- Closes the underside of a housing for a 48 V motor and its speed controller, and lets in their cooling air. One per robot, 20 a year.
- Datum: the motor's axis and the housing's lower rim, which is the joint.
- Rim: a circle of 31 mm radius, joined by a trough 26 mm wide along y = -12 that ends at x = 123. Its walls are 1.4 mm.
- Screw posts for 2.9 mm tapping screws, 9.5 long, with 8.4 mm deep holes: on radius 30 at 90° and 210°, and at (113, -12).
- The controller lies between x = 55 and 107; its fins, from 61 to 101, reach 5.4 mm below the joint. They need air round them.
- The motor breathes through four 7 mm holes; a fan above draws the air.
- Opened for service, to unplug the motor. No load but handling.

The lid follows the rim's outline, a round pan with a long arm, and is 11 mm deep under the arm and 12 under the motor. That leaves about 4 mm of air below the fins. Sintered nylon gives this shape with 1.4 mm walls, needs no mould and insulates the live parts.

Air has to enter where the heat is. Twelve radial slots lie under the motor and nine cross slots under the controller, each 13 by 3 mm. Together they open 780 mm², against 154 in the motor's own four holes, so the lid doesn't throttle the flow even when some slots clog.

At each post a boss of 8.4 mm lets the screw head sink to 2 mm from the joint. A 9.5 mm screw then reaches 7.5 mm into the post and stops short of the hole's floor. The outer edges are rounded, by 4 mm on the pan and 9 along the arm; the arm's end is left square.

CAD program (build123d, mm):

```python
"""Housing lid. The motor's axis is x = y = 0; the joint lies at z = -67, and the lid hangs below it."""

from math import cos, radians, sin
from build123d import *

HOUSING_R = 31
HOUSING_Z = -67
LID_H = 11
WALL = 1.4
TROUGH_Y = -12
TROUGH_W = 26
TROUGH_L = 123
TROUGH_SCREW_X = 113
ESC_X = 81
LID_POSTS = (90, 210)
LEG_R = 30
UP = (0, 0, 1)
DOWN = (0, 0, -1)
RIGHT = (1, 0, 0)


def polar(r, angle):
    return r * cos(radians(angle)), r * sin(radians(angle))


def section(*points):
    """Half an outline (r, z), to be revolved about z."""
    with BuildSketch(Plane.XZ) as sketch:
        Polygon(*points, align=None)
    return sketch.sketch


def disc(d, at=(0, 0, 0), way=UP):
    with BuildSketch(Plane(at, z_dir=way)) as sketch:
        Circle(d / 2)
    return sketch.sketch


LID_SCREWS = [polar(LEG_R, a) for a in LID_POSTS] + [(TROUGH_SCREW_X, TROUGH_Y)]


def trough(inset, z, height, radius):
    """The cross section of the controller's trough, rounded on the side away from z."""
    with BuildSketch(Plane.YZ) as sketch:
        with Locations((TROUGH_Y, z + height / 2)):
            Rectangle(TROUGH_W - 2 * inset, abs(height))
        fillet(sketch.vertices().group_by(Axis.Y)[-1 if height > 0 else 0], radius - inset)
    return sketch.sketch


with BuildPart() as lid:
    extrude(disc(2 * HOUSING_R, (0, 0, HOUSING_Z), DOWN), LID_H + 1)
    fillet(lid.edges().sort_by(Axis.Z)[0], 4)
    extrude(trough(0, HOUSING_Z, -LID_H, 9), TROUGH_L, dir=RIGHT)
    revolve(section((0, HOUSING_Z), (HOUSING_R - WALL, HOUSING_Z), (HOUSING_R - WALL, HOUSING_Z - LID_H + 3), (HOUSING_R - 4, HOUSING_Z - LID_H + WALL - 1), (0, HOUSING_Z - LID_H + WALL - 1)), Axis.Z, mode=Mode.SUBTRACT)
    extrude(trough(WALL, HOUSING_Z, WALL - LID_H, 9), TROUGH_L - WALL, dir=RIGHT, mode=Mode.SUBTRACT)
    for x, y in LID_SCREWS:
        extrude(disc(8.4, (x, y, HOUSING_Z), DOWN), LID_H)
        extrude(disc(3.2, (x, y, HOUSING_Z), DOWN), 2, mode=Mode.SUBTRACT)
        extrude(disc(6, (x, y, HOUSING_Z - 2), DOWN), LID_H, mode=Mode.SUBTRACT)
    with BuildSketch(Plane.XY.offset(HOUSING_Z - 6)):  # vents
        with PolarLocations(15, 12):
            SlotOverall(13, 3)
        with Locations((ESC_X - 1, TROUGH_Y)), GridLocations(6, 0, 9, 1):
            SlotOverall(13, 3, rotation=90)
    extrude(amount=-LID_H, mode=Mode.SUBTRACT)

result = lid.part
```
